Hangers fix a pair of payload rails to a drone's plates, with a rubber grommet between hanger and rail. Eight per aircraft, 24,000 a year.

- Datum: the rail's axis. The plate's face is 12.5 mm from it and parallel.
- Plate: 1.5 or 2 mm thick. In line across the rail it has a 2.7 mm hole in the middle and a 2.5 mm hole 7 mm either side.
- Grommet: a groove 6 mm wide whose floor measures 14.5 mm in diameter once the rail is in, between flanges of 16.5 mm. It is pushed in by hand.
- The worst pull away from the plate is 13 N, from a camera in a 3 g landing.
- The hanger must not twist on the plate as it is screwed down.

With 13 N to carry, strength hardly matters. The grommet and the screws set the sizes, and 24,000 a year makes it an injection moulding, in PA6-GF30.

The ring has a 14.5 mm bore and is 6 mm thick, to fill the grommet's groove. Outside it is 19 mm, so the wall is 2.25 mm and sees about 0.5 MPa. Chamfers of 0.4 mm ease the rubber in.

The foot runs up from the ring at the full 19 mm. Two pilots, 1.9 mm in diameter and 7 mm deep, take 2.2 x 8 mm thread-forming screws, so there are no nuts. Through the thinner plate the screw goes 6.5 mm deep and doesn't bottom. A pip 2.5 mm in diameter and 1.3 mm high stands in the middle hole. It places the hanger and is shorter than either plate is thick.

Between ring and plate the foot would be over 5 mm solid. Two pockets 3.5 mm deep leave 2 to 3 mm between their floors and the bore, close to the ring's wall. Between the pockets, under the pip, a post 3.6 mm thick stays solid; it may sink a little, which does no harm at 13 N.

The part in build123d (millimetres):

```python
"""Rail hanger. The rail lies along x; the foot, at z = RAIL_DROP, bears on a plate."""

from build123d import *

LEAD_IN = 0.4
DRAFT = 1
BOLT_HOLE = 2.7
PILOT_D = 1.9
PILOT_DEPTH = 7
RAIL_DROP = 12.5
HANGER_D = 19
HANGER_T = 6
HANGER_BORE = 14.5
HANGER_PITCH = 14
HANGER_PIP_D, HANGER_PIP_H = BOLT_HOLE - 0.2, 1.3  # stands in the plate's hole between the two screws
HANGER_POCKET, HANGER_POCKET_PITCH = (3, 2.2, 3.5), 5.8  # two core out the foot
LOW = (Align.CENTER, Align.CENTER, Align.MIN)
HIGH = (Align.CENTER, Align.CENTER, Align.MAX)


def pilots(plane, pitch):
    """Two pilot holes for thread-forming screws, with lead-ins, sunk into the face that this plane lies on."""
    with BuildPart(mode=Mode.PRIVATE) as holes:
        with Locations(plane):
            with GridLocations(0, pitch, 1, 2):
                Cylinder(PILOT_D / 2, PILOT_DEPTH, align=HIGH)
                Cone(PILOT_D / 2, PILOT_D / 2 + LEAD_IN, LEAD_IN, align=HIGH)
    return holes.part


foot = Plane.XY.offset(RAIL_DROP)
holes = pilots(foot, HANGER_PITCH)
with BuildPart() as hanger:
    with BuildSketch(Plane.YZ):
        with Locations((0, RAIL_DROP)):
            SlotCenterToCenter(2 * RAIL_DROP, HANGER_D, rotation=90)
    extrude(amount=HANGER_T / 2, both=True, taper=DRAFT)
    split(bisect_by=foot, keep=Keep.BOTTOM)
    Cylinder(HANGER_BORE / 2, HANGER_T, rotation=(0, 90, 0), mode=Mode.SUBTRACT)
    chamfer([e for e in hanger.edges().filter_by(GeomType.CIRCLE) if abs(e.radius - HANGER_BORE / 2) < 0.01], LEAD_IN)
    add(holes, mode=Mode.SUBTRACT)
    with BuildSketch(foot):
        with GridLocations(0, HANGER_POCKET_PITCH, 1, 2):
            RectangleRounded(*HANGER_POCKET[:2], 2 * LEAD_IN)
    extrude(amount=-HANGER_POCKET[2], taper=DRAFT, mode=Mode.SUBTRACT)
    with Locations(foot):
        Cylinder(HANGER_PIP_D / 2, HANGER_PIP_H, align=LOW)
    chamfer(hanger.edges().group_by(Axis.Z)[-1], LEAD_IN)

result = hanger.part
```
